Pupils take the wheels off a small race car by hand, and this part holds each wheel on. Datum: outer face of the wheel's hub, z outward.

- Axle: M3 x 0.5 thread, ending at z 6.4, through a 3.2 mm hole in the hub.
- The wheel's dish is 34 mm wide. The tyre's side stands at z 3.2 around it.
- A child's fingers must reach the grip outside the tyre and give 0.2 N m.
- It must not work loose, although the wheel drives and brakes in both directions.
- It may stand out 28 mm at most, for the car's overall width.
- Knocks against walls; indoor use.
- 80 a year.

Holding the thread and fitting the hand are separate jobs, so they get separate materials. An M3 locknut is glued into a hexagonal pocket, 5.55 mm across flats and 3.2 mm deep. Its nylon ring stops it unwinding as long as it still drags on the thread, and its steel face bears on the hub. The printed PA12 body then only has to pass on the torque.

The pocket's depth sees to that. The nut is 3.4 to 3.9 mm high, so on the pocket's floor its face stands out of the stem by 0.2 to 0.7 mm, and the stem stays clear of the hub by as much. In a pocket 4 mm deep the face would lie 0.1 to 0.6 mm inside the stem, and the stem's plastic would take the clamping force and creep.

A 9 mm stem leaves 1.3 mm of wall at the nut's corners. Behind the nut, a 3.4 mm hole runs to 9 mm from the stem's end, past the end of the axle.

The stem flares into three lobes on a 27 mm circle. They are widest just beyond z 14, well outside the tyre's side at 3.2, so fingers get behind them. At that radius 0.2 N m takes 15 N of finger force, and the valleys between the lobes stop the fingers slipping. The whole knob is 18 mm long and, on the tallest nut, stands out 18.7 mm. The nut's locking ring uses up part of that torque, or even all of it: a new M3 locknut may take about 0.4 N m to turn. So the clamping must be tested with 0.2 N m at the knob, and a nut that is too stiff must be run on and off a screw before it is glued in.

The ring wears each time a pupil takes the wheel off. A knob that spins onto the axle without drag no longer locks, and must be replaced before the car runs again.

CAD program (CadQuery, mm):

```python
"""Wheel knob."""

import math
import cadquery as cq


def sin(degrees):
    return math.sin(math.radians(degrees))


def cos(degrees):
    return math.cos(math.radians(degrees))


MEDALLION_H = 0.4
GLUE_GAP = 0.05
LOBE_R, VALLEY_R = 13.6, 8.4
WHEEL_KNOB = (9, 18)


def rod(d, start, end):
    """A round boss or hole along z."""
    return cq.Workplane("XY", origin=(0, 0, start)).circle(d / 2).extrude(end - start)


def lobes(tip, valley, z):
    """A three-lobed section, one lobe on +x."""
    radius = lambda a: (tip + valley) / 2 + (tip - valley) * (0.5 * cos(3 * a) + 0.06 * (cos(6 * a) - 1))
    points = [cq.Vector(radius(a) * cos(a), radius(a) * sin(a), z) for a in range(0, 360, 10)]
    return cq.Wire.assembleEdges([cq.Edge.makeSpline(points, periodic=True, parameters=list(range(37)))])


def knob_form(stem_d, length):
    """A round stem that flares into the three-lobed grip."""
    r = stem_d / 2
    rows = [
        (r, r, 0),
        (r, r, length - 16.5),
        (r + 0.2, r + 0.1, length - 13.8),
        (r + 1.1, r + 0.5, length - 11.4),
        (8.2, 6.5, length - 9.5),
        (10.9, 7.4, length - 8),
        (12.7, 8.1, length - 6.3),
        (LOBE_R, VALLEY_R, length - 4),
        (LOBE_R - 0.2, VALLEY_R - 0.1, length - 2),
        (LOBE_R - 1, VALLEY_R - 0.7, length - 0.7),
        (LOBE_R - 2.6, VALLEY_R - 1.8, length),
    ]
    return (
        cq.Workplane(obj=cq.Solid.makeLoft([lobes(*row) for row in rows]))
        .cut(rod(10.4, length - MEDALLION_H, length + 1))
        .union(rod(8.6, length - 1, length - 0.1))
    )


# ISO 10511 M3 locknut; its steel face stands out, to bear on the hub
nut = cq.Workplane("XY").polygon(6, (5.5 + GLUE_GAP) / cos(30)).extrude(3.2)

result = knob_form(*WHEEL_KNOB).cut(nut).cut(rod(3.4, 0, 9))
```
